Please design the outer skin of a wafer robot's round body. It keeps hands and dirt out and carries no load. Heights are from the base's underside; angles are from the front, positive to the right seen from there.

- Base: rim top at 8 mm, then a 241.3 mm diameter step up to 11.5 mm.
- Flange: underside at 422 mm, with a 241.3 mm step reaching down to 415 mm. It must land on the frame inside, never on the skin.
- Rear: a strip inside, outer face at radius 120.8 mm, with M3 threads 4° either side of rear centre at 30, 150, 270 and 390 mm.
- Front: connectors covering 53 × 47.5 mm, centred at 91 mm. Their hoods reach 122.7 mm forward of the body's axis, out to 20.4 mm either side of centre; their jack screws reach 121.8 mm, out to 26.3 mm either side. Two ports for 15 mm fittings at 25 mm height, 9.5 mm either side of centre. One small coupling pointing forward, 50 mm right of centre, also at 25 mm.

It goes on from above, over the finished frame, before the flange. The body must pass a 252 mm opening. Clean room; 150 a year.

Nothing loads this skin, so 1.2 mm stainless 304 is enough. It is cut flat by laser with all its openings, then rolled to 244 mm outside. That avoids a large tube and needs no forming tool at 150 a year.

The 241.6 mm inside leaves 0.15 mm a side on the two steps. The sheet runs from 8 to 421 mm, so 1 mm stays free under the flange and the frame takes the clamping.

A 0.5 mm seam lies at the rear, over the strip. Eight 3.4 mm holes take its screws. With one row out, the skin can spring open and slide down over the base.

The connector window is 55 × 54 mm with 2 mm corners. The connectors reach 1.9 mm past the skin's inside at the centre, and 3.9 mm at the jack screws, where the inside has curved back to 117.9 mm. So the skin is lowered 4.2 mm forward of its place, pushed back when it is 3.8 mm above the rim and the window faces them, and then set down. A 45 × 24.5 mm slot serves both ports, and a 24.5 mm round hole, 24° to the right, gives finger room at the coupling. The edges of these openings and of the seam are broken by 0.3 mm, because hands go there.

CAD program (build123d, mm):

```python
"""Shell."""

import math
from build123d import *

CLEARANCE = {2: 2.2, 2.5: 2.9, 3: 3.4, 4: 4.5, 5: 5.5, 6: 6.6}
SHEET_EDGE = 0.3
SHELL_D, SHELL_T, SHELL_GAP = 244, 1.2, 1
BASE_RIM = 8
FLANGE_Z = 422
WINDOW_W, WINDOW_H, WINDOW_Z, WINDOW_R = 55, 54, 91, 2
OPENING_D, OBLONG_W, PORT_Z, ROUND_ANGLE = 24.5, 45, 25, 24
SEAM_GAP = 0.5
SHELL_SCREW_Z, SHELL_SCREW_ANGLES = (30, 150, 270, 390), (86, 94)
UP, DOWN = (Align.CENTER, Align.CENTER, Align.MIN), (Align.CENTER, Align.CENTER, Align.MAX)


def polar(radius, angle):
    return radius * math.cos(math.radians(angle)), radius * math.sin(math.radians(angle))


def seat(point, facing):
    """The place of a hole's mouth or a screw's head; its z points out of the work."""
    return Plane(origin=point, z_dir=facing).location


def drilled(places, d, depth):
    with Locations(*places):
        Cylinder(d / 2, depth, align=DOWN, mode=Mode.SUBTRACT)


SHELL_SCREWS = [seat((*polar(SHELL_D / 2, a), z), (*polar(1, a), 0)) for a in SHELL_SCREW_ANGLES for z in SHELL_SCREW_Z]

with BuildPart() as shell:
    with Locations((0, 0, BASE_RIM)):
        Cylinder(SHELL_D / 2, FLANGE_Z - SHELL_GAP - BASE_RIM, align=UP)
    Hole(SHELL_D / 2 - SHELL_T)
    with BuildSketch(Plane.XZ):
        with Locations((0, WINDOW_Z)):
            RectangleRounded(WINDOW_W, WINDOW_H, WINDOW_R)
        with Locations((0, PORT_Z)):
            SlotOverall(OBLONG_W, OPENING_D)
    extrude(amount=SHELL_D, mode=Mode.SUBTRACT)
    drilled([seat((*polar(SHELL_D / 2, ROUND_ANGLE - 90), PORT_Z), (*polar(1, ROUND_ANGLE - 90), 0))], OPENING_D, 5)
    chamfer([edge for face in shell.faces() for opening in face.inner_wires() for edge in opening.edges() if edge.center().Y < 0], SHEET_EDGE)
    drilled(SHELL_SCREWS, CLEARANCE[3], 5)
    Box(SEAM_GAP, SHELL_D, FLANGE_Z, align=(Align.CENTER, Align.MIN, Align.MIN), mode=Mode.SUBTRACT)
    chamfer(shell.edges(Select.LAST).filter_by(Axis.Z), SHEET_EDGE)

result = shell.part
```
